A utility box rides on a robot's forearm and holds a terminal strip and an air valve. This part is its floor and two of its sides. The origin is the middle of the floor's underside.

- It sits on two rails, 40 wide, along x at y = −5 and −155. Each takes an M10 screw at x = −165 and an M8 at x = 165.
- Two end plates, 395.2 wide and 2 thick, close it at x = ±200.
- A lid, 401 inside, goes over the top. Its M4 screws enter the sides at x = ±150, 184 high.
- Terminal strip: two M4, 110 apart along y, centred at (0, 90). Valve: two M4, 110 apart along x, centred at (60, −70).
- An M4 earth stud at (−80, 140).
- It shakes with the arm, in dust. 100 a year.

Floor and two sides in one piece leave only the end plates to be welded in. So it is a U of 2 mm DC01, laser-cut flat and bent twice. All holes are cut before bending, which keeps them in place without a jig.

Outside it is 400 wide and 400 long, with sides 196 high. The end plates fit between the sides with 0.4 at each flank, a gap that a corner weld closes. The lid has 0.5 of play on each side.

A sheet of 2 mm holds fewer than three turns of an M4 thread, too few for a box that shakes. Eight 5.4 holes therefore take clinch nuts: four in the floor for strip and valve, and four in the sides, 12 below the edge, for the lid. The floor also has two 11 and two 9 mm holes over the rails, and a 4 mm one for the earth stud. It is coated after welding.

CAD program (build123d, mm):

```python
"""Box body."""

import math
from collections import namedtuple
from build123d import *

PZ = (0, 0, 1)
CLEAR = {3: 3.4, 4: 4.5, 5: 5.5, 6: 6.6, 8: 9, 10: 11, 12: 13.5, 16: 17.5, 20: 22, 24: 26}
Holes = namedtuple("Holes", "at out d depth kind pitch", defaults=(0,))  # mouths, and the way they look


def turned(r, angle, centre=(0, 0)):
    return centre[0] + r * math.cos(math.radians(angle)), centre[1] + r * math.sin(math.radians(angle))


def circle_of(count, d, first=0, centre=(0, 0)):
    return tuple(turned(d / 2, first + k * 360 / count, centre) for k in range(count))


def grid(xs, ys):
    return tuple((x, y) for x in xs for y in ys)


def at_y(y, *points):
    return [(x, y, z) for x, z in points or [(0, 0)]]


def at_z(z, *points):
    return [(x, y, z) for x, y in points or [(0, 0)]]


def plain(at, out, d, depth):
    return Holes(at, out, d, depth, "through")


STUD_HOLE = 4
SHEET_T = 2
RAIL_XS = (-140, 245)
RAIL_ZS = (-75, 75)
BOX_SIDE = 400
BOX_H = 198
BOX_SHIFT = 80
BEND_R = 2
BOX_X, BOX_FRONT_X = 25, 165
BOX_RAILS = [-z - BOX_SHIFT for z in RAIL_ZS]
TERMINALS_AT, VALVE_AT, FITTING_SPAN = (0, 90), (60, -70), 110
CLINCH_HOLE, BOX_EARTH = 5.4, (-80, 140)
BOX_NUTS = plain(at_z(SHEET_T, *circle_of(2, FITTING_SPAN, 90, TERMINALS_AT), *circle_of(2, FITTING_SPAN, 0, VALVE_AT)), PZ, CLINCH_HOLE, SHEET_T)
BOX_LID_XS, BOX_LID_Z = (-150, 150), BOX_H - 14
BOX_LID_NUTS = [plain(at_y(side * BOX_SIDE / 2, *grid(BOX_LID_XS, [BOX_LID_Z])), (0, side, 0), CLINCH_HOLE, SHEET_T) for side in (-1, 1)]


def figure(corners, plane=Plane.XY):
    """A sketch through corners (x, y) or (x, y, radius)."""
    points = [c[:2] for c in corners]
    if sum(a[0] * b[1] - a[1] * b[0] for a, b in zip(points, points[1:] + points[:1])) < 0:
        points.reverse()
    with BuildSketch() as sketch:
        Polygon(*points, align=None)
        for corner in corners:
            if len(corner) > 2:
                fillet(sketch.vertices().sort_by_distance((*corner[:2], 0))[0], corner[2])
    return plane * sketch.sketch


def rod(at, way, d, length, end_d=None):
    plane = Plane(at, z_dir=way)
    return Solid.make_cone(d / 2, end_d / 2, length, plane) if end_d else Solid.make_cylinder(d / 2, length, plane)


def spun(corners, at=(0, 0, 0), way=PZ):
    """A round body from its half section (r, z) or (r, z, radius)."""
    return Plane(at, z_dir=way) * Solid.revolve(figure(corners, Plane.XZ).face(), 360, Axis.Z)


def drill_size(holes):
    """Diameter and full depth of the drill that starts these holes."""
    if holes.pitch:
        return round(holes.d - holes.pitch + 0.01, 1), holes.depth + 3 * holes.pitch * (holes.kind == "blind tap")
    if "ream" in holes.kind:
        return round(holes.d - 0.17, 1), holes.depth + 0.5 * (holes.kind == "blind ream")
    return holes.d, holes.depth


def drilled(*patterns):
    """The rooms of holes; blind ones end in the drill's point."""
    rooms = []
    for holes in patterns:
        (core, deep), r = drill_size(holes), holes.d / 2
        mouth = [(0, 1), (2 * r, 1), (2 * r, 0), (r, -r)] if holes.kind == "countersink" else [(0, 1), (r, 1)]
        if "blind" in holes.kind:
            foot = ([(r, -holes.depth), (core / 2, -holes.depth), (core / 2, -deep)] if holes.pitch else [(r, -deep)]) + [(0, -deep - 0.3 * core)]
        else:
            foot = [(r, -deep - 1), (0, -deep - 1)]
        rooms += [spun(mouth + foot, at, holes.out) for at in holes.at]
    return rooms


def channel(width, leg, radius, plane):
    """A bent U, outside sizes, with its web on the plane's x axis."""
    w, t = width / 2, SHEET_T
    return figure([(-w, leg), (-w, 0, radius + t), (w, 0, radius + t), (w, leg), (w - t, leg), (w - t, t, radius), (t - w, t, radius), (t - w, leg)], plane)


BOX_CUTS = [*((RAIL_XS[0] - BOX_X, y, CLEAR[10]) for y in BOX_RAILS), *((BOX_FRONT_X, y, CLEAR[8]) for y in BOX_RAILS), (*BOX_EARTH, STUD_HOLE)]

with BuildPart() as box:
    extrude(channel(BOX_SIDE, BOX_H - BEND_R, BEND_R, Plane.YZ), BOX_SIDE / 2, both=True)
    add([rod((x, y, -1), PZ, d, 5) for x, y, d in BOX_CUTS], mode=Mode.SUBTRACT)
    add(drilled(BOX_NUTS, *BOX_LID_NUTS), mode=Mode.SUBTRACT)

result = box.part
```
